- The front floor panel under a forklift driver's feet; it carries three pedals.
- Datum: truck's centre line at the rear face of the front wall. Distances run rearward.
- Side walls at x = ±360. Ledges along them reach in to ±330 and have M8 threads at x = ±343, 109 and 275 back.
- A removable hatch begins 346 back; nothing supports the joint between the ledges.
- Pedals at x = −235, 15 and 195, each on two M8 bolts 110 apart, 285 back. Their lines pass down in 22 mm grommets at (−281, 175), (−31, 175) and (195, 205).
- Already connected when the floor goes in: parking cables at (−305, 60); hoses and leads from x = −178 to −38, up to 60 back; four upright valve rods at x = 161 to 311, 30 back, with 20 mm square ends.
- Load: 1000 N from a boot anywhere. Mud and water.
- 300 a year.

Lines that are already connected decide the front edge. Three notches open forward there, for the parking cables, the hoses and the valve rods, so the panel drops in and lifts out without undoing any of them. Only the pedals' own lines go through closed 22 mm holes, since they come out with the panel.

It is 5 mm S235, laser cut, 716 mm wide and so 2 mm clear of each wall. The rear edge spans 660 mm between the ledges, so I bend it down to a lip 35 mm deep over all. With a 50 mm strip of plate the lip has about 40 000 mm⁴, so 1000 N in the middle bends it 0.7 mm at about 106 MPa.

The front edge can't have such a lip, because the notches would cut it. Held only at the sides it would be too soft to stand on: behind the deepest notch 249 mm of flat plate is left, and taken as a plain strip over 660 mm that bends about 11 mm at about 160 MPa under 1000 N. So I've asked the front wall's designer for two ledges level with the side ones, 10 mm thick and reaching 30 mm back, at x = −280 to −195 and −25 to 35. The wall must have them before the panel is made. The plate between the notches then rests 20 mm deep on them, and the longest free stretch falls to 295 mm. Even if only a 100 mm strip of plate carries the boot there, 1000 N bends it about 2.4 mm at about 177 MPa, and S235 yields at 235 MPa.

The transmission is lowered in before the floor, 10 mm behind the front wall. To clear the middle ledge it must come down 30 mm farther back, and there is room for that until the engine is in.

The lip is 644 mm long and stops 8 mm short of each ledge. Four 9 mm holes take the ledge bolts, and six more the pedals.

The part in build123d (millimetres):

```python
"""Floor plate. x runs to the driver's right, y forward and z up from the plate's underside; the front wall's rear face is at y = -125."""

import math
from build123d import *

MAIN_X = 360
LEDGE = (30, 10)
FLOOR_T = 5
FLOOR_Y = (-665, -135)
FLOOR_SEAM_Y, FLOOR_LIP = -470, 35  # the pedals' plate lies before the seam and a hatch behind it
FLOOR_BOLTS = [(s * 343, y) for s in (-1, 1) for y in (-234, -400, -566)]
PEDALS = [(x, -430) for x in (-235, 15, 195)]  # inching, brake, accelerator
PEDAL_BOLTS = [(-55, 20), (55, 20)]
LEVER_X = (175, 225, 275, 325)
SOCKET = (26, 20)
CRANK_T = 8
CLEAR = {3: 3.4, 4: 4.5, 6: 6.6, 8: 9, 10: 11, 12: 13.5, 16: 17.5, 20: 22, 24: 26}
SIDES = (-1, 1)
CUT = Mode.SUBTRACT


def polar(r, angle, about=(0, 0)):
    return about[0] + r * math.cos(math.radians(angle)), about[1] + r * math.sin(math.radians(angle))


def heading(a, b):
    return math.degrees(math.atan2(b[1] - a[1], b[0] - a[0]))


def line_through(corners, closed):
    """Edges through corners (u, v), rounded corners (u, v, radius) and middles of arcs (u, v, "arc")."""
    spots, count, stops = [Vector(c[0], c[1]) for c in corners], len(corners), []
    for k, (corner, spot) in enumerate(zip(corners, spots)):
        radius = corner[2] if len(corner) > 2 else 0
        if radius and radius != "arc":
            back, on = (spots[k - 1] - spot).normalized(), (spots[(k + 1) % count] - spot).normalized()
            half = math.radians(back.get_angle(on)) / 2
            middle = spot + (back + on).normalized() * (radius / math.sin(half) - radius)
            stops += [(spot + back * radius / math.tan(half), False), (middle, True), (spot + on * radius / math.tan(half), False)]
        else:
            stops.append((spot, radius == "arc"))
    stops += stops[:closed]
    edges = []
    for k, (spot, middle) in enumerate(stops[:-1]):
        if middle:
            edges.append(Edge.make_three_point_arc(stops[k - 1][0], spot, stops[k + 1][0]))
        elif not stops[k + 1][1] and (stops[k + 1][0] - spot).length > 1e-6:
            edges.append(Edge.make_line(spot, stops[k + 1][0]))
    return Wire(edges)


def outline(*corners):
    """A sketch in the XY plane that faces +z."""
    face = Face(line_through(corners, True))
    return face if face.normal_at().Z > 0 else -face


def slab(u0, u1, v0, v1, r=0):
    return outline((u0, v0, r), (u1, v0, r), (u1, v1, r), (u0, v1, r))


def band(path, t):
    """The section of bent sheet that lies to the right of a path; a corner (u, v, radius) gives the inside radius."""
    near, far = [], []
    for k, corner in enumerate(path):
        before, after = heading(*path[max(k - 1, 0):][:2]), heading(*path[min(k, len(path) - 2):][:2])
        turn = (after - before + 180) % 360 - 180
        radii = () if len(corner) < 3 else (corner[2], corner[2] + t)[:: 1 if turn > 0 else -1]
        near.append((*corner[:2], *radii[:1]))
        far.append((*polar(t / math.cos(math.radians(turn / 2)), before + turn / 2 - 90, corner), *radii[1:]))
    return outline(*near, *far[::-1])


def holes(d, points, plane=Location(), depth=None):
    """Holes at points of a plane: right through, or from the plane to a depth along its normal."""
    start, length = (-3000, 6000) if depth is None else (min(depth, 0), abs(depth))
    add([plane * Pos(*p, start) * Solid.make_cylinder(d / 2, length) for p in points], mode=CUT)


def flange(a, b, t, path):
    """Bends on from the edge a to b of a sheet that lies on z = 0, to the left of that edge; path: its top face as (out, up)."""
    way = (Vector(b) - Vector(a)).normalized()
    extrude(Plane((*a, t), x_dir=(way.Y, -way.X, 0), z_dir=-way) * band([(0, 0), *path], t), math.dist(a, b), dir=way)


SPOOL_X = [x - (SOCKET[1] + CRANK_T) / 2 for x in LEVER_X]
FLOOR_FOLD = 2 * FLOOR_T
FLOOR_NOTCHES = [(-322, -288, -200), (-185, -30, -210), (SPOOL_X[0] - 17, SPOOL_X[-1] + 17, -178)]  # open to the front, for parking cables, steering hoses and spools; the plate between them needs two ledges on the front wall
PEDAL_WAYS = [(x + u, y + v) for (x, y), (u, v) in zip(PEDALS, ((-46, 130), (-46, 130), (0, 100)))]
WAY_D = 22


def floor_panel(back, front, folds):
    """A panel between the ledges; the edges in folds (-1 behind, 1 in front) are bent down to stiffen it."""
    edges, span = {s: y - s * FLOOR_FOLD * (s in folds) for s, y in zip(SIDES, (back, front))}, MAIN_X - LEDGE[0] - 8
    with BuildPart() as panel:
        extrude(slab(2 - MAIN_X, MAIN_X - 2, *edges.values(), 10), FLOOR_T)
        for s in folds:
            flange((s * span, edges[s]), (-s * span, edges[s]), FLOOR_T, [(FLOOR_FOLD, 0, FLOOR_T), (FLOOR_FOLD, -FLOOR_LIP)])
        holes(CLEAR[8], FLOOR_BOLTS)
    return panel.part


with BuildPart() as plate:
    add(floor_panel(FLOOR_SEAM_Y + 1, FLOOR_Y[1], [-1]))
    extrude([slab(*notch, FLOOR_Y[1] + 30, 12) for notch in FLOOR_NOTCHES], FLOOR_T, mode=CUT)
    holes(CLEAR[8], [(x + u, y + v) for x, y in PEDALS for u, v in PEDAL_BOLTS])
    holes(WAY_D, PEDAL_WAYS)

result = plate.part
```
